This rear half of a toy robot's hips, 100,000 a year, holds both legs and is what the robot sits on with its legs forward. Measured from the hip axis at mid-width on the seam with the front half, the legs' inner faces are at x = ±10.1, their stubs are 14 mm across with flanges of 18.4 mm from |x| = 4.9 to 7.5, toothed wheels of 16.2 mm turn with them from |x| = 0.7 to 4.9, and two leaf springs, 34 × 3.8 mm, lie along y at x = ±2.8, z = 8.2. The front half's bosses for 2.6 mm tapping screws, 5.2 mm across, stand 1.2 mm behind the seam at x = ±18, z = 24 and at x = 0, z = 16.8. The torso's floor, 2 mm thick with a 24.3 × 19.9 mm opening, has its underside at z = 31.8; when it sits, its legs are at right angles to the body and the heels lie, in the body's own directions, 22 mm below the axis and 42 mm ahead of it, and a foot may be pushed sideways with 70 N, 45 mm below the axis.

The legs must be laid in whole, so the bearings are split at the seam: half holes of 14.3 mm in the sides of a tongue 19.6 mm wide. The 2 mm wall of the tongue stands between leg face and flange, so the flange cannot pull through when a foot is wrenched. The holes are chamfered by 0.4 mm to clear rounded stub roots.

The back of the tongue is extended to 19.5 mm behind the axis as a seat, 18.4 mm wide with rounded edges. With the heels 22 mm down, the robot leans back about 10° and rests on it.

ABS, injection moulded and drawn along y, gives these shapes in one piece. A hollow neck and a 29 mm wide flange at the top are trapped in the torso's floor.

Three screws enter from behind in 5.5 mm wells. A widened mouth in each spring channel gathers the leaf's tip as the half closes, since nobody can see it then.

The model, in CadQuery:

```python
"""Pelvis rear."""

import math
import cadquery as cq

BOTH = (1, -1)
HIP_Z = 45
SHOULDER_Z = 100
WALL, LIMB_WALL, RIB = 2.0, 1.8, 1.2
RIB_DRAFT = 0.6
PLAY = 0.2
SLIP = 0.15
CLEAR_D = 2.9
BOSS_D = 5.2
WELL_D = 5.5
WELL_FLOOR = 1.8
PELVIS_SCREWS = [*((s * 18, 24) for s in BOTH), (0, 16.8)]
TORSO_BOSS_TOP, PELVIS_BOSS_TOP = 4.5, 1.2
POST_D = WELL_D + 2 * RIB
TORSO_BOTTOM, TORSO_DRAFT = -23.2, 1.5
SPIGOT_HALF, SPIGOT_DEPTH, SPIGOT_FLANGE = 12, 9.8, (14.5, 11.1, 1.8)  # head and pelvis are trapped in the torso
STUB_L = 2.6
HIP_STUB_D = 14
HIP_FLANGE_D = 18.4
HIP_FLANGE_T = 2.6
WHEEL_T = 4.2
PAWL_L = 34
PAWL_W = 3.8
PAWL_END_T = 1.2
PAWL_GRIP = 2
PAWL_AT = 8.2
PAWL_FLOOR = [(6.5, 2.85), (12, 2), (PAWL_L / 2 - PAWL_GRIP, PAWL_END_T), (PAWL_L / 2 + PLAY, PAWL_END_T)]  # of its channel: from the seam, from the leaf's face
PAWL_MOUTH = (4.2, PAWL_W / 2 + 0.6)  # depth and half width; the rear one is a funnel
PELVIS_HALF, PELVIS_DEPTH, TONGUE_HALF, TONGUE_BOTTOM, SKIRT_Z, WAIST_Z = 31, 22.6, 9.8, -12.4, 14.8, 24
PELVIS_FLANGE_DEPTH = 12.4
SEAT_HALF, SEAT_TOP, SEAT_Y, SEAT_R = 9.2, 5, 19.5, 4  # the back of the tongue, on which it sits
HIP_X = 10.1


def block(x0, x1, z0, z1, y0, y1, r=0.0, taper=RIB_DRAFT):
    """A rib or pocket that has these sizes at y0, and narrows toward y1 (widens, with a negative taper)."""
    (x0, x1), (z0, z1) = sorted((x0, x1)), sorted((z0, z1))
    if taper < 0:
        grow = -abs(y1 - y0) * math.tan(math.radians(taper))
        x0, x1, z0, z1, y0, y1, r, taper = x0 - grow, x1 + grow, z0 - grow, z1 + grow, y1, y0, r and r + grow, -taper
    sketch = cq.Sketch().rect(x1 - x0, z1 - z0)
    if r:
        sketch = sketch.vertices().fillet(r).reset()
    plane = cq.Plane(origin=((x0 + x1) / 2, y0, (z0 + z1) / 2), xDir=(1, 0, 0), normal=(0, 1 if y1 > y0 else -1, 0))
    return cq.Workplane(plane).placeSketch(sketch).extrude(abs(y1 - y0), taper=taper)


def cone(start, way, d, length, taper=0.0):
    """A round post or hole that is d across at its start."""
    start, way = cq.Vector(*start), cq.Vector(*way)
    if not taper:
        return cq.Solid.makeCylinder(d / 2, length, start, way)
    return cq.Solid.makeCone(d / 2, d / 2 - length * math.tan(math.radians(taper)), length, start, way)


def rods(places, d, y0, y1, taper=RIB_DRAFT):
    """Round posts or holes along y at places (x, z), d across at y0."""
    return cq.Compound.makeCompound([cone((x, y0, z), (0, y1 - y0, 0), d, abs(y1 - y0), taper) for x, z in places])


HIP_WHEEL_X = HIP_X - STUB_L - HIP_FLANGE_T
HIP_PAWLS = [s * (HIP_WHEEL_X - WHEEL_T / 2) for s in BOTH]


def pawl_block(x):
    """The walls of a pawl's channel, to take out of a shell's room."""
    half = TONGUE_HALF - 1 - abs(x)
    return block(x - half, x + half, PAWL_AT + 0.2, PAWL_AT + PAWL_MOUTH[0] + 0.9, TORSO_BOSS_TOP, 27, taper=-RIB_DRAFT)


def pawl_pocket(x):
    """The rear channel gathers the leaf's tip. The floor clears the bent leaf."""
    end, lean = PAWL_FLOOR[-1][0], math.tan(math.radians(0.5))
    rows = [(TORSO_BOSS_TOP, *PAWL_MOUTH), *((y, deep, PAWL_W / 2 + SLIP + (end - y) * lean) for y, deep in PAWL_FLOOR)]
    sections = []
    for y, deep, half in rows:
        low, high = PAWL_AT - 0.5 - (end - y) * lean, PAWL_AT + deep
        corners = [(x - half, y, low), (x + half, y, low), (x + half, y, high), (x - half, y, high)]
        sections.append(cq.Wire.makePolygon([cq.Vector(*p) for p in corners], close=True))
    return cq.Solid.makeLoft(sections, True)


def spigot(z0, z1, inset=0.0):
    return block(inset - SPIGOT_HALF, SPIGOT_HALF - inset, z0, z1, 0, SPIGOT_DEPTH - inset)


def hip_bearings():
    """The holes in both sides of the tongue, chamfered to clear the roots of the stubs."""
    r, edge = HIP_STUB_D / 2 + SLIP, 0.4
    inner, outer = TONGUE_HALF - WALL + edge, TONGUE_HALF - edge
    return (
        cq.Workplane("XY")
        .polyline([(inner - 1, 0), (outer + 1, 0), (outer + 1, r + 1), (outer, r), (inner, r), (inner - 1, r + 1)])
        .close()
        .revolve(360, (0, 0, 0), (1, 0, 0))
        .mirror("YZ", union=True)
    )


TORSO_FLOOR, TORSO_FLOOR_R = SHOULDER_Z + TORSO_BOTTOM - HIP_Z, 202
TORSO_LOW = (29, -21.1)  # where the arc of the torso's bottom ends


def pelvis_bowl(inset):
    """Waist ring, skirt and the round that the tongue is cut from: turned, then stretched to an oval."""
    d, low = PELVIS_DEPTH - inset, TONGUE_BOTTOM + inset
    waist, top = (d - 2.2, WAIST_Z), (d - 3.4, TORSO_FLOOR + 4)
    profile = (
        cq.Workplane("XZ")
        .moveTo(*top)
        .lineTo(0, top[1])
        .lineTo(0, low)
        .lineTo(1, low)
        .spline(
            [(d * 0.53, low + 3.4), (d * 0.88, low + 13.6 - inset * 0.6), (d, SKIRT_Z + 1), waist],
            tangents=[(1, 0), (-0.45, 1)],
            includeCurrent=True,
        )
    )
    if not inset:
        profile = profile.threePointArc((d - 0.9, WAIST_Z + 4.4), (top[0], top[1] - 1.4))
    turned = profile.close().revolve(200, (0, 0, 0), (0, 1, 0)).rotate((0, 0, 0), (0, 0, 1), -10)
    stretch = cq.Matrix([[(PELVIS_HALF - inset) / d, 0, 0, 0], [0, 1, 0, 0], [0, 0, 1, 0], [0, 0, 0, 1]])
    return cq.Workplane(obj=turned.val().transformGeometry(stretch))


def seat(inset):
    return (
        block(inset - SEAT_HALF, SEAT_HALF - inset, TONGUE_BOTTOM + inset + 0.15, SEAT_TOP - inset, 0, SEAT_Y - inset, SEAT_R - inset)
        .faces(">Y")
        .edges()
        .fillet(SEAT_R - inset - 1)
    )


def pelvis_body(inset=0.0):
    part = pelvis_bowl(inset)
    for s in BOTH:
        part = part.cut(block(s * (TONGUE_HALF - inset), s * 60, -40, SKIRT_Z + inset, -0.5, 30, 4 + inset, -0.8))
    part = part.intersect(cq.Workplane("XY", origin=(0, 100, 0)).box(400, 200, 400))
    if not inset:
        bowl = part.faces("%BSPLINE").sort(lambda f: f.Area())[-1]
        part = (
            bowl.edges()
            .filter(lambda e: e.Center().y > 1.5 and abs(e.Center().x) > 5 and e.Center().z < SKIRT_Z + 1)
            .fillet(1.6)
        )
    return part.union(seat(inset)).cut(
        rods([(0, TORSO_FLOOR - 0.1 - inset + TORSO_FLOOR_R)], 2 * TORSO_FLOOR_R, 0, 30, -RIB_DRAFT)
    )


def pelvis_flange():
    """The flange inside the torso, its underside following the torso's bottom."""
    half, _, thick = SPIGOT_FLANGE
    rise = TORSO_LOW[1] - TORSO_BOTTOM
    r = (TORSO_LOW[0] ** 2 + rise**2) / (2 * rise)
    return block(-half, half, TORSO_FLOOR, TORSO_FLOOR + WALL + thick + 0.4, 0, PELVIS_FLANGE_DEPTH).intersect(
        rods([(0, TORSO_FLOOR + r)], 2 * (r - WALL - 0.1), 0, PELVIS_FLANGE_DEPTH + 1, TORSO_DRAFT)
    )


def pelvis_shell():
    room = pelvis_body(WALL)
    for x in HIP_PAWLS:
        room = room.cut(pawl_block(x))
    room = room.cut(rods(PELVIS_SCREWS, POST_D, 0, 27, -1))

    shell = (
        pelvis_body()
        .union(spigot(TORSO_FLOOR - 1, TORSO_FLOOR + WALL + 1.5))
        .union(pelvis_flange())
        .cut(room)
        .cut(spigot(TORSO_FLOOR - 3.5, TORSO_FLOOR + 6, LIMB_WALL))
        .cut(hip_bearings())
    )
    for s in BOTH:
        shell = shell.cut(cone((s * (HIP_WHEEL_X - PLAY), 0, 0), (s, 0, 0), HIP_FLANGE_D + 2 * PLAY, HIP_FLANGE_T + 2 * PLAY))
    for x in HIP_PAWLS:
        shell = shell.cut(pawl_pocket(x))
    return shell


def make_pelvis_rear():
    return (
        pelvis_shell()
        .cut(rods(PELVIS_SCREWS, WELL_D, PELVIS_BOSS_TOP + WELL_FLOOR, 27, -1))
        .cut(rods(PELVIS_SCREWS, CLEAR_D, PELVIS_BOSS_TOP - 1, PELVIS_BOSS_TOP + WELL_FLOOR + 1, 0))
        .cut(rods(PELVIS_SCREWS, BOSS_D + PLAY, PELVIS_BOSS_TOP, 0, -5))
    )


result = make_pelvis_rear()
```
